Design the platform that joins a drone's battery holder to the pillars above it and carries two circuit boards. From its centre, M3 pillars stand at (±57, ±11) and (±11, ±60) mm. The holder hangs on M3 screws at (±49, -5) and (±47, 30). The boards, each 84 × 38 mm with M3 holes 76 × 30 mm apart, are centred at y = 22 and y = -20 on 6 mm spacers, and need air from below. The loaded holder weighs about 0.75 kg; in a 1 m fall it pushes up with an estimated 1.5 kN over its four screws. It must be light and stand damp air. Twenty are built a year.

Everything mounts on one level, so a flat plate does the job: 7075-T6, 2.5 mm thick, laser-cut and anodised, with no bends and no tooling. Twenty M3 clearance holes of 3.4 mm take pillars, boards and holder.

The outline is a twelve-sided figure of 126 × 132 mm that keeps about 4 mm of metal outside the outermost holes. Under each board a 64 × 32 mm window lets air through and saves mass. A 10 mm bar stays between the windows, and 5.3 mm between a window and the board screws' holes.

In flight the load is small. The fall sets the thickness: 375 N at a holder screw acts 21 mm from the nearest pillar at worst, which is 8,000 N mm. At 500 MPa a 1.5 mm plate needs a strip 43 mm wide for that. At that screw there are only 22 mm between window and outline, 19 mm without the hole, so 1.5 mm would be too weak and could stay bent after a fall. At 2.5 mm a strip of 15 mm is enough, for about 24 g more. The extra 1 mm lies underneath, so I ask the holder's designer to make its mounts 1 mm lower, 4 mm instead of 5 mm. The load is an estimate, so a drop test still has to decide. I choose 7075 for its high yield.

The part in CadQuery (millimetres):

```python
"""Lower deck."""

import cadquery as cq

M3_CLEAR = 3.4
PLATE_T = 2.5  # at 1.5 a fall could leave it bent
HANGERS = [(i * x, i * y) for x, y in ((57, 11), (-11, 60)) for i in (1, -1)]  # four of the eight pillars; the next line adds their mirror images
STANDOFFS = [(-x, y) for x, y in HANGERS] + HANGERS
LOWER_DECK = [(63, 17), (44, 45), (17, 66)]  # one quadrant
POWER_HOLES = (76, 30)
REGULATOR_Y, DRIVER_Y = 22, -20
COLUMN = (49, -5)
LID_SCREWS = [(i * x, y) for i in (1, -1) for x, y in (COLUMN, (47, 30))]


def mirrored(point):
    return [(i * point[0], j * point[1]) for j in (1, -1) for i in (1, -1)]


def grid(size, y=0):
    return [(u, y + v) for u, v in mirrored((size[0] / 2, size[1] / 2))]


def quadrants(points):
    half = points + [(-x, y) for x, y in reversed(points)]
    return half + [(-x, -y) for x, y in half]


POWER_SCREWS = grid(POWER_HOLES, REGULATOR_Y) + grid(POWER_HOLES, DRIVER_Y)

# air under the boards
windows = (
    cq.Workplane("XY")
    .pushPoints([(0, REGULATOR_Y), (0, DRIVER_Y)])
    .rect(64, 32)
    .extrude(PLATE_T)
    .edges("|Z")
    .fillet(6)
)

deck = (
    cq.Workplane("XY")
    .polyline(quadrants(LOWER_DECK))
    .close()
    .extrude(PLATE_T)
    .edges("|Z")
    .fillet(6)
    .cut(windows)
    .pushPoints(STANDOFFS + POWER_SCREWS + LID_SCREWS)
    .circle(M3_CLEAR / 2)
    .cutBlind(PLATE_T)
)

result = deck
```
